Behind a quadcopter's deck the battery overhangs two narrow upright plates. It needs a wider seat along each, level with the deck. Datum: the plate's outer face, at deck height, at the middle of three M3 screws.

The screws lie 29 mm apart, 4.3 mm below deck height, with 5.7 mm heads. Two 20 mm straps pass through the plate between them, 14.5 mm either side of the middle and 6.5 mm down, in slots 21 x 2.5 mm. Forwards, the arm deck begins 37 mm from the middle. From 7 mm ahead of the middle forwards, a level plate juts out 11 mm below deck height. A self-adhesive grip strip goes on top.

The battery weighs 400 g. Without its film camera the quadcopter weighs 1 kg and has 72 N of thrust, so at full thrust that is 29 N on the pair, 14.5 N each. One design must serve both sides. It sits in the sun. 600 a year.

I make it an angle: a 2 mm web against the plate and a lip 1.2 mm thick that reaches 9.5 mm outwards, flush with the deck. It is printed in PETG with the web on the bed, so the lip rises as a wall and needs no support.

That puts the layers across the lip's bending, so a gusset thickens its root. With all 14.5 N at the lip's edge, 3.5 mm beyond the gusset, the stress is 51 / (59 × 1.2² / 6) = 3.6 MPa, which is low even between layers.

The web is 66 mm long and 10 mm deep, and stays clear of the arm deck and of the level plate below. It has three 3.2 mm holes, with 6 mm pockets in the gusset for the screw heads, and two strap slots that match the plate's. Both ends are alike, so the same rail turned round fits the other side.

The model, in CadQuery:

```python
"""Battery rail. The +x rail; it is the same from both ends. x points outwards and z up.
The middle screw is at y = 0, the plate's outer face at x = 12.5 and deck height at z = 70."""

import cadquery as cq

PLATE_T = 3
SIDE_T = 2.5
ARM_T = 8
M3_CLEAR = 3.2
STRAP_SLOT = (21, 2.5)  # for 20 mm straps
MAIN_Z = 56
ARM_Z = MAIN_Z + PLATE_T
TOP_Z = ARM_Z + ARM_T
DECK_Z = TOP_Z + PLATE_T
BODY_W = 20
SIDE_X = BODY_W / 2
SKIN_X = SIDE_X + SIDE_T
RAIL_Y, RAIL_Z, RAIL_PITCH = 53.5, 65.7, 29
RAIL_SLOT_Z = 63.5
RAIL_X, RAIL_WEB_T, RAIL_LIP_T, RAIL_FOOT_Z = 22, 2, 1.2, 60
RAIL_L, RAIL_WEB_L, RAIL_HEAD_ROOM = 59, 66, 6
RAIL_SCREWS = [(RAIL_Y + k * RAIL_PITCH, RAIL_Z) for k in (-1, 0, 1)]


def about_x(corners):
    """The corners and their mirror image in the x axis."""
    return corners + [(x, -y) for x, y in reversed(corners) if y]


web_x = SKIN_X + RAIL_WEB_T
section = [(SKIN_X, RAIL_FOOT_Z), (web_x, RAIL_FOOT_Z), (web_x, DECK_Z - RAIL_LIP_T - 2), (web_x + 4, DECK_Z - RAIL_LIP_T),
           (RAIL_X, DECK_Z - RAIL_LIP_T), (RAIL_X, DECK_Z), (SKIN_X, DECK_Z)]
rail = (
    cq.Workplane("XZ")
    .polyline(section)
    .close()
    .extrude(RAIL_WEB_L / 2, both=True)
    .edges("|Y")
    .edges(cq.selectors.NearestToPointSelector((web_x + 4, 0, DECK_Z - RAIL_LIP_T)))
    .fillet(3)
)

plan = about_x([(SKIN_X, RAIL_WEB_L / 2), (web_x, RAIL_WEB_L / 2), (web_x + 2, RAIL_L / 2 + 0.7), (RAIL_X, RAIL_L / 2)])
rail = rail.intersect(
    cq.Workplane("XY")
    .polyline(plan)
    .close()
    .extrude(DECK_Z)
    .edges("|Z")
    .filter(lambda e: abs(e.Center().x - (web_x + 2)) < 0.01)
    .fillet(4)
)

screws = [(y - RAIL_Y, z) for y, z in RAIL_SCREWS]
rail = rail.cut(
    cq.Workplane("YZ", origin=(SKIN_X, 0, 0))
    .pushPoints(screws)
    .circle(M3_CLEAR / 2)
    .extrude(RAIL_X - SKIN_X)
)
rail = rail.cut(
    cq.Workplane("YZ", origin=(SKIN_X, 0, 0))
    .pushPoints([(k * RAIL_PITCH / 2, RAIL_SLOT_Z) for k in (-1, 1)])
    .slot2D(*STRAP_SLOT)
    .extrude(RAIL_X - SKIN_X)
)
rail = rail.cut(
    cq.Workplane("YZ", origin=(web_x, 0, 0))
    .pushPoints(screws)
    .circle(RAIL_HEAD_ROOM / 2)  # for the screw heads
    .extrude(RAIL_X - web_x)
)

result = rail
```
